Two of these per unit, 300 a year, hold a sliding steel strip down in its body. A spring brake pushes the strip up against them with 437 N, shared between the two, close to one of the screws.

Take the line of screw holes as datum. Two M3 countersunk screws sit on it, 44.45 mm apart. The unit's No. 10 mounting screws, heads 7.9 mm across, lie on the same line 63.5 mm apart and must go in with the keeper fitted. The body's seat is 76.2 mm long and ends 4.76 mm outward of the line; nuts bear on the body's side there. The strip's edge is 4.94 mm inward, its top level with the seat. A travelling hub comes within 11.1 mm of the line on the inward side, and a swinging arm passes 4.5 mm above the seat. The strip rubs in oil all shift.

This is a wear strip, so it is O1, laser-cut, drilled in a jig, hardened and ground on both faces. The inner edge lies 7.94 mm from the hole line. That laps the strip by 3.0 mm and leaves 3.2 mm to the hub.

At 3.175 mm thick it passes 1.3 mm under the arm. The countersinks are cut 0.2 mm below flush so that no screw head stands in the arm's way.

The lip levers on the screws. If one screw takes nearly all of its keeper's 219 N, the pull is 219 x 12.6 / 4.66 = 590 N, or about 120 MPa in an M3 thread.

Two 8.2 mm holes let the mounting screws' heads through. They leave only 0.56 mm of steel at the outer edge. That edge stops 0.1 mm short of the body's side, so the nuts seat on the body alone.

The part in OpenSCAD (millimetres):

```openscad
// Keeper.

$fn = 96;

INCH = 25.4;
M3_D = 3;
CLEAR_M3 = 3.4;
BODY_L = 3 * INCH;
BODY_W = 2 * INCH;
BOLT_Y = 13 / 16 * INCH;
MOUNT_X = 5 / 4 * INCH;
MOUNT_SINK_D = 8.2;
KEEPER_SCREW_X = 7 / 8 * INCH;
KEEPER_T = INCH / 8;
KEEPER_CORNER = 1.3;
KEEPER_IN_CORNER = 0.5;
// edges, from the line of holes
KEEPER_IN = BOLT_Y - INCH / 2;
KEEPER_OUT = BODY_W / 2 - 0.1 - BOLT_Y;
// ISO 10642
FLAT_HEAD_D = 2.24 * M3_D;
FLAT_HEAD_ANGLE = 90;
FLAT_HEAD_SUNK = 0.2;
eps = 0.01;

module plan() {
    x = BODY_L / 2;
    polygon([
        [-x + KEEPER_IN_CORNER, -KEEPER_IN],
        [x - KEEPER_IN_CORNER, -KEEPER_IN],
        [x, -KEEPER_IN + KEEPER_IN_CORNER],
        [x, KEEPER_OUT - KEEPER_CORNER],
        [x - KEEPER_CORNER, KEEPER_OUT],
        [-x + KEEPER_CORNER, KEEPER_OUT],
        [-x, KEEPER_OUT - KEEPER_CORNER],
        [-x, -KEEPER_IN + KEEPER_IN_CORNER]
    ]);
}

module countersunk_hole() {
    r = CLEAR_M3 / 2;
    head_r = FLAT_HEAD_D / 2 + FLAT_HEAD_SUNK;
    slope = tan(FLAT_HEAD_ANGLE / 2);
    rotate_extrude()
        polygon([
            [0, -eps],
            [r, -eps],
            [r, KEEPER_T - (head_r - r) / slope],
            [head_r + eps * slope, KEEPER_T + eps],
            [0, KEEPER_T + eps]
        ]);
}

difference() {
    linear_extrude(KEEPER_T) plan();
    for (side = [-1, 1]) {
        translate([side * MOUNT_X, 0, -eps])
            cylinder(d = MOUNT_SINK_D, h = KEEPER_T + 2 * eps);
        translate([side * KEEPER_SCREW_X, 0, 0])
            countersunk_hole();
    }
}
```
